A greeting robot has a light in the top of its head. Design the part that holds the light's lens in the head shell and ties the shell's front to the frame. We need 50 a year, for indoor use.

Datum: floor under the shoulder axis; x back, y right, z up.

- Shell opening: 232 mm long in x, 136 wide, centred on x = 50; ends bowed R200, corners R16. The outside stands at z = 990 in the middle, 965 at the front end, 960 at the rear, 985 at the sides; the surface file follows. The shell's wall varies, up to 7 mm.
- Lens: 4 mm thick at its edge, 0.6 mm smaller all round, flush outside. Five cross ribs under it, from x = -22 to 116, are 117 mm long in y and reach 24 mm below the outside; they must hang free.
- Lamp tray, from below: M3 screws at (0, ±62) and (100, ±62), on z = 928.
- Frame: M5 threads at (-52.5, ±28, 871.5), in a rear face that leans back 19 degrees. The shell must shift 1.5 mm there.

An adult leans on the lens with 300 N.

The shell's inside can't be trusted, so I set the lens from the outside. A ledge 7.5 mm wide lies 4.15 mm under the outer surface, which leaves the lens its 4 mm and a glue line. A flange 4 mm thick starts 7 mm down, below the thickest possible wall, and reaches 12 mm past the opening. Adhesive fills whatever gap remains. That bed covers about 8,000 mm2, so 300 N pulls on it with 0.04 MPa.

Ledge and flange follow a double curve, and a foot hangs off one end. I print the piece in PA12, as a mould wouldn't pay at this number.

A 2.5 mm wall runs down to z = 928, where four 12 mm bosses take M3 inserts for the tray. The front foot is 6 mm thick and 84 mm wide, and lies against the leaning face. Its 9.9 mm holes take brass sleeves with an 8 mm bore, in which an M5 screw floats 1.5 mm each way.

CAD program (FreeCAD, mm):

```python
"""Crown frame. Bedded under the crown's opening with its ledge at the lens's depth from the outside."""

import FreeCAD as App
import Part
from FreeCAD import Vector
from math import cos, exp, radians, sin, sqrt, tan, tanh

EGG_BOTTOM, EGG_WAIST, EGG_TOP, FLOOR_GAP = 44, 638, 928, 62
EGG_X, EGG_LEAN = 26, 0.14
EGG_DEPTH, DEPTH_TAPER = 306, 0.15  # half sizes at the waist, and what they lose for each millimetre up
EGG_WIDTH, WIDTH_TAPER = 358, 0.09
FULL_SIDE, FULL_BACK, FULL_BELLY, FULL_BROW, BROW_RISE = 2.5, 2.15, 2.06, 2.4, 130  # 2 is an ellipse
TEMPLE, TEMPLE_SPREAD, TEMPLE_SWELL = (-170, 260, 770), 90, 7
PEAK_X, PEAK_Z, PEAK_TOP, PEAK_WIDTH, PEAK_RUN, PEAK_FULL, PEAK_BLEND = -210, 583, 938, 266, 430, 3.8, (30, 66)
PEAK_FOOT, PEAK_FADE = 400, 500  # under this height the peak's fillet runs out into the egg
CROWN_X, CROWN_Z, CROWN_TILT, CROWN_HALF, CROWN_FULL, CROWN_BLEND = 64, 911, 9, (138, 144, 76), (2.3, 2.55), 58
WALL = 4
BOND = 0.15
LINING = WALL + BOND
HOOD_SHEET, BED_FLANGE = 7, 4  # no wall of the hood is thicker than its sheet, so its frames' flanges lie that deep, on beds of adhesive
LENS_X, LENS_SIZE, LENS_BOW, LENS_CORNER = 50, (232, 136), 200, 16
SHOULDER_Z = 438


def both_sides(*points):
    return [(x, side * y) for x, y in points for side in (-1, 1)]


DECK_T = 3
LUG_T = 6
LUG_HOLE = 9.9
BROW_SCREWS, BROW_BACK = [(-28, 190), (28, 190)], -22
CROWN_FLOOR = 928
CROWN_SCREWS = both_sides((LENS_X - 50, 62), (LENS_X + 50, 62))
DISPLAY = (428, 278, 22)
DISPLAY_AT = (-138, 0, 700)
DISPLAY_LEAN = 19
STAND_TOP = 886
CORE = Vector(0, 0, SHOULDER_Z)
FAR = 600


def blend(a, b, radius):
    """Two bodies as one, with a fillet between them."""
    return min(a, b) - max(1 - abs(a - b) / radius, 0) ** 3 * radius / 6


def oval(u, v, w, plan, side):
    return ((abs(u) ** plan + abs(v) ** plan) ** (side / plan) + abs(w) ** side) ** (1 / side) - 1


def egg(x, y, z):
    """About how far a point lies outside the egg, which leans back and has a flat underside."""
    up = z - EGG_WAIST
    back = x - EGG_X - EGG_LEAN * up
    full = FULL_BACK if back > 0 else FULL_BELLY + (FULL_BROW - FULL_BELLY) * (1 + tanh(up / BROW_RISE)) / 2
    height = EGG_TOP - EGG_WAIST if up > 0 else EGG_WAIST - EGG_BOTTOM
    out = EGG_WIDTH * oval(back / (EGG_DEPTH - DEPTH_TAPER * up), y / (EGG_WIDTH - WIDTH_TAPER * up), up / height, full, FULL_SIDE)
    out -= TEMPLE_SWELL * exp(-sum((a - b) ** 2 for a, b in zip((x, abs(y), z), TEMPLE)) / TEMPLE_SPREAD**2)
    return -blend(-out, z - FLOOR_GAP, 6)


def hooded(x, y, z):
    """The egg with its peak and crown."""
    peak = 250 * oval(y / PEAK_WIDTH, max(z - PEAK_Z, 0) / (PEAK_TOP - PEAK_Z), max(x - PEAK_X, 0) / PEAK_RUN, PEAK_FULL, 3) + max(PEAK_FOOT - z, 0) ** 2 / PEAK_FADE
    c, s, dx, dz = cos(radians(CROWN_TILT)), sin(radians(CROWN_TILT)), x - CROWN_X, z - CROWN_Z
    crown = CROWN_HALF[2] * oval((dx * c - dz * s) / CROWN_HALF[0], y / CROWN_HALF[1], (dx * s + dz * c) / CROWN_HALF[2], *CROWN_FULL)
    soft = PEAK_BLEND[0] + (PEAK_BLEND[1] - PEAK_BLEND[0]) * exp(-((y / 215) ** 6))
    return blend(blend(egg(x, y, z), peak, soft), crown, CROWN_BLEND)


def on_skin(skin, start, way):
    """Where a line from inside meets the skin, and the outward normal there."""
    (x, y, z), (u, v, w), inside, outside = tuple(start), tuple(way), 0, 800
    for _ in range(24):
        t = (inside + outside) / 2
        inside, outside = (t, outside) if skin(x + t * u, y + t * v, z + t * w) < 0 else (inside, t)
    x, y, z = x + t * u, y + t * v, z + t * w
    return Vector(x, y, z), Vector(skin(x + 1, y, z) - skin(x - 1, y, z), skin(x, y + 1, z) - skin(x, y - 1, z), skin(x, y, z + 1) - skin(x, y, z - 1)).normalize()


def steps(first, last, step):
    count = max(round(abs((last - first) / step)), 3)
    return [first + (last - first) * k / count for k in range(count + 1)]


def wall_loft(rows, outer, inner):
    """A wall between two depths under the skin, lofted through flat sections: one for each row of skin points, in a plane with the core."""
    sections = []
    for row in rows:
        flat = (row[-1][0] - row[0][0]).cross(row[0][0] - CORE).normalize()
        row = [(p, (n - flat * n.dot(flat)) / (1 - n.dot(flat) ** 2)) for p, n in row]
        faces, ends = [], []
        for depth in (outer, inner):
            points = [p - n * depth for p, n in row]
            curve = Part.BSplineCurve()
            curve.interpolate(Points=points, Parameters=[float(k) for k in range(len(points))])
            faces.append(curve.toShape())
            ends.append((points[0], points[-1]))
        sections.append(Part.Wire([faces[0], Part.makeLine(ends[0][1], ends[1][1]), faces[1], Part.makeLine(ends[1][0], ends[0][0])]))
    return Part.makeLoft(sections, True, False, False, 8)


def lens_outline(grow=0):
    """Its ends are bowed in plan, so that they run level over the crown."""
    bow_x = LENS_SIZE[0] / 2 - LENS_BOW
    rise = LENS_SIZE[1] / 2 - LENS_CORNER
    reach = sqrt((LENS_BOW - LENS_CORNER) ** 2 - rise**2)
    radius = LENS_CORNER + grow
    centre = Vector(bow_x + reach, rise, 0)
    up, out = Vector(0, 1, 0), Vector(reach, rise, 0).normalize()
    top = centre + up * radius
    middle = centre + (up + out).normalize() * radius
    end = centre + out * radius
    tip = Vector(bow_x + LENS_BOW + grow, 0, 0)

    def spot(p, across, along):
        return Vector(LENS_X + across * p.x, along * p.y, 0)

    edges = []
    for side in (1, -1):
        edges += [
            Part.LineSegment(spot(top, -side, side), spot(top, side, side)).toShape(),
            Part.Arc(spot(top, side, side), spot(middle, side, side), spot(end, side, side)).toShape(),
            Part.Arc(spot(end, side, side), spot(tip, side, side), spot(end, side, -side)).toShape(),
        ]
        edges.append(Part.Arc(spot(end, side, -side), spot(middle, side, -side), spot(top, side, -side)).toShape())
    return Part.Face(Part.Wire(edges))


def prism(z, outline, length=FAR):
    return outline.translated(Vector(0, 0, z)).extrude(Vector(0, 0, length))


def crown_panel(outer, inner):
    """A piece of wall whose sections fan out round the shoulders."""
    def way(a, b):  # angles run from the top toward the back
        a, b = radians(a), radians(b)
        return Vector(sin(a) * cos(b), sin(b), cos(a) * cos(b))

    return wall_loft([[on_skin(hooded, CORE, way(a, b)) for b in steps(-14, 14, 1.5)] for a in steps(-13, 24, 1.5)], outer, inner)


SCREEN_UP = Vector(sin(radians(DISPLAY_LEAN)), 0, cos(radians(DISPLAY_LEAN)))
SCREEN_OUT = Vector(-cos(radians(DISPLAY_LEAN)), 0, sin(radians(DISPLAY_LEAN)))
STAND_BACK = -DISPLAY[2] - DECK_T


def behind_screen(depth, z):
    return (DISPLAY_AT[0] - depth / cos(radians(DISPLAY_LEAN)) + (z - DISPLAY_AT[2]) * tan(radians(DISPLAY_LEAN)), z)


frame = prism(CROWN_FLOOR, lens_outline(-6), 80)
frame = frame.cut(crown_panel(-70, LINING + 1.5))
frame = frame.fuse(crown_panel(LINING, HOOD_SHEET + 1).common(prism(EGG_WAIST, lens_outline(-1))))
frame = frame.fuse(crown_panel(HOOD_SHEET, HOOD_SHEET + BED_FLANGE).common(prism(EGG_WAIST, lens_outline(12))))
frame = frame.removeSplitter()
frame = frame.cut(prism(CROWN_FLOOR, lens_outline(-8.5)))

brow = Part.makeBox(FAR, FAR, FAR, Vector(BROW_BACK - FAR, -FAR / 2, EGG_WAIST))
frame = frame.fuse(prism(CROWN_FLOOR, lens_outline(-7), WALL).common(brow)).removeSplitter()

front, back, foot = STAND_BACK, STAND_BACK - LUG_T, STAND_TOP - 28
profile = [behind_screen(front, foot), behind_screen(back, foot), behind_screen(back, CROWN_FLOOR), (BROW_BACK - 30, CROWN_FLOOR), behind_screen(front, STAND_TOP + 6)]
half = BROW_SCREWS[1][0] + 14
points = [Vector(x, -half, z) for x, z in profile]
stand = Part.Face(Part.makePolygon(points + points[:1])).extrude(Vector(0, 2 * half, 0))
frame = frame.fuse(stand).removeSplitter()

for x, y in BROW_SCREWS:
    spot = Vector(*DISPLAY_AT) + Vector(0, -x, 0) + SCREEN_UP * y + SCREEN_OUT * STAND_BACK
    frame = frame.cut(Part.makeCylinder(LUG_HOLE / 2, LUG_T, spot, SCREEN_OUT * -1))

spots = [Vector(x, y, CROWN_FLOOR) for x, y in CROWN_SCREWS]
frame = frame.fuse([Part.makeCylinder(6, 10, spot) for spot in spots]).removeSplitter()
frame = frame.cut([Part.makeCylinder(4 / 2, 7.5, spot) for spot in spots])

result = frame
Part.show(result)
```
